The motor drive board in a robot joint must get rid of its heat through its back, into a flat aluminium heat sink. We need the layer between them.

All positions are from the joint's axis. The power switches lie in a 120° sector, out to a radius of 26 mm. Beneath them the heat sink is flat over at least 150°, centred on the same direction. A boss, 10.5 mm in radius, rises through the board's middle. Raised lands on the heat sink begin at a radius of 29 mm; the board is screwed down on them, which leaves a gap of 0.4 mm. Solder joints on the board's back carry 54 V at most and must not touch the metal. Keep the layer's resistance under 0.5 K/W. It should stay in place while the board is fitted. Three per arm: 3,600 a year.

Two rough surfaces, heat to pass and voltage to block: a soft silicone sheet filled with ceramic does all three. I take 0.5 mm sheet, which the 0.4 mm gap squeezes by a fifth, so it follows the solder joints and leaves no air. The lands set that squeeze, not the screws' torque.

The shape is part of a ring, from 11 to 26.5 mm in radius. It clears the boss by 0.5 mm and the lands by 2.5 mm. It spans 150°, 15° beyond the switches on each side, so a pad laid slightly askew still covers them.

That makes 757 mm², but only the 581 mm² under the switches surely carry their heat. At 1.5 W/m K the silicone's resistance would be 0.0004 / (1.5 × 0.000581) = 0.46 K/W. An adhesive back of 0.01 mm at 0.2 W/m K adds 0.09, which would make 0.55 K/W: 0.05 too much. So I order the sheet with 3 W/m K, which halves the silicone's share to 0.23 and brings the layer to 0.32 K/W.

A steel-rule die cuts it from sheet with an adhesive back, which holds it on the heat sink. The corners are rounded to 2 mm, so they don't lift when the liner is peeled off.

CAD program (FreeCAD, mm):

```python
"""Arm thermal pad."""

import FreeCAD as App
import Part
from FreeCAD import Vector

PAD = (0.5, 0.4, 150)  # thermal pad: free and fitted thickness, degrees that it spans
MOTOR_PLUG_ANGLE = 240
JOINT_SIZES = dict(
    # brake, encoders, heat sink, boards and wires
    pad_r=(26.5, 26.5, 18.5),
    board_hole=(22, 22, 17.5),
)


class JointSize:
    """One column of JOINT_SIZES."""

    def __init__(s, column):
        s.pad_r = JOINT_SIZES["pad_r"][column]
        s.board_hole = JOINT_SIZES["board_hole"][column]


LARGE = JointSize(0)


def sector(inner, outer, span, height):
    """Part of a ring, under the drive board's switches."""
    wedge = Part.makeCylinder(outer, height, Vector(0, 0, 0), Vector(0, 0, 1), span)
    wedge.rotate(Vector(0, 0, 0), Vector(0, 0, 1), MOTOR_PLUG_ANGLE - span / 2)
    return wedge.cut(Part.makeCylinder(inner, height))


s = LARGE

# Ceramic-filled silicone, 3 W/m K, with an adhesive back
piece = sector(s.board_hole / 2, s.pad_r, PAD[2], PAD[0])
corners = [e for e in piece.Edges if e.BoundBox.ZLength > PAD[0] / 2]
piece = piece.makeFillet(2, corners)

result = piece
Part.show(result)
```
